In a heated lid, a plate at 105 °C floats on springs. Two carriers join it to the plastic lid without letting hot metal touch it. Zero is the plate's top face, midway along the carrier, with the plate at its nominal height.

- Plate: 2.2 mm screws come up at y ±20.5 and stand 3.5 mm above it.
- Springs: one round each screw, 5.4 mm inside and 6.2 mm outside, 6.5 mm long when free, 0.29 N/mm. Each should push with about 0.7 N.
- Lid roof: 5.2 mm up.
- Lid studs: 2.5 to 2.6 mm thick, at y ±8. Their 4.8 mm heads, heat-staked once the carrier is on, have their upper face at 1.8 mm.
- Travel: 1.5 mm down, 0.9 mm up, stopped by the carrier.
- Room: 9 × 51 mm.
- A fault may bring 133 °C. Yearly need: 8,000.

A part screwed to metal at 105 °C, and at 133 °C in a fault, needs a plastic that stays stiff and conducts little. Glass-filled PPS does both, and it is moulded in a heated tool.

The carrier is a strip 48 × 7 mm and 1 mm thick, stepped like a bridge. Its ends lie on the plate. The middle is raised so that its underside is at 3.3 mm, 1.5 mm above the stud heads, and its top at 4.3 mm, 0.9 mm below the roof. Those two gaps are the travel. Holes of 2.9 mm slide on the studs.

At each end a boss, 5 mm wide and 3.8 mm high, takes the screw in a 1.8 mm pilot and centres the spring. The spring stands on the strip at 1 mm, so it is 4.2 mm long and pushes with 2.3 × 0.29 = 0.67 N.

The ramps between the levels let the mould part along the underside without a slide.

The part in build123d (millimetres):

```python
"""Plate carrier. Takes the hot plate's screws and springs, so that nothing hot reaches the lid's skin."""

from build123d import *

LID_WALL = 1.7
BLOCK = (72, 48, 36)
BLOCK_Z = 44.5
WELL_DEPTH = 32
TUBE_L = 41
LID_Z = 98
CAP_Z = BLOCK_Z + BLOCK[2] - WELL_DEPTH + TUBE_L
LID_PLATE = (76, 49, 1.5)
SCREW_Y = 20.5
RISE = 0.9
SHIELD = (74, 48, 0.1)
SHIELD_Z = LID_Z - LID_WALL - SHIELD[2]
CARRIER_W, CARRIER_T, BRIDGE_HALF, RAMP = 7, 1, 12, 3
BRIDGE_H = SHIELD_Z - RISE - CARRIER_T - CAP_Z - LID_PLATE[2]
LID_BOSS, LID_BOSS_H, LID_PILOT = 5, 3.8, 1.8
STUD_Y = 8
STUD_HOLE = 2.9
UP = (Align.CENTER, Align.CENTER, Align.MIN)


def carrier_side(lift):
    """All under the carrier's stepped underside, raised by so much."""
    side = [(BRIDGE_HALF + lift / 2, BRIDGE_H + lift), (BRIDGE_HALF + RAMP + lift / 2, lift), (2 * SCREW_Y, lift), (2 * SCREW_Y, -20)]
    with BuildPart() as under:
        with BuildSketch(Plane.YZ):
            Polygon(*[(-y, z) for y, z in side], *side[::-1], align=None)
        extrude(amount=3 * CARRIER_W, both=True)
    return under.part


with BuildPart() as carrier:
    with BuildSketch():
        SlotCenterToCenter(2 * SCREW_Y, CARRIER_W, 90)
    extrude(amount=BRIDGE_H + CARRIER_T)
    add(carrier_side(CARRIER_T), mode=Mode.INTERSECT)
    add(carrier_side(0), mode=Mode.SUBTRACT)
    with GridLocations(0, 2 * SCREW_Y, 1, 2):
        Cone(LID_BOSS / 2 + 0.05, LID_BOSS / 2 - 0.05, LID_BOSS_H, align=UP)
        Hole(LID_PILOT / 2)
    with GridLocations(0, 2 * STUD_Y, 1, 2):
        Hole(STUD_HOLE / 2)

result = carrier.part
```
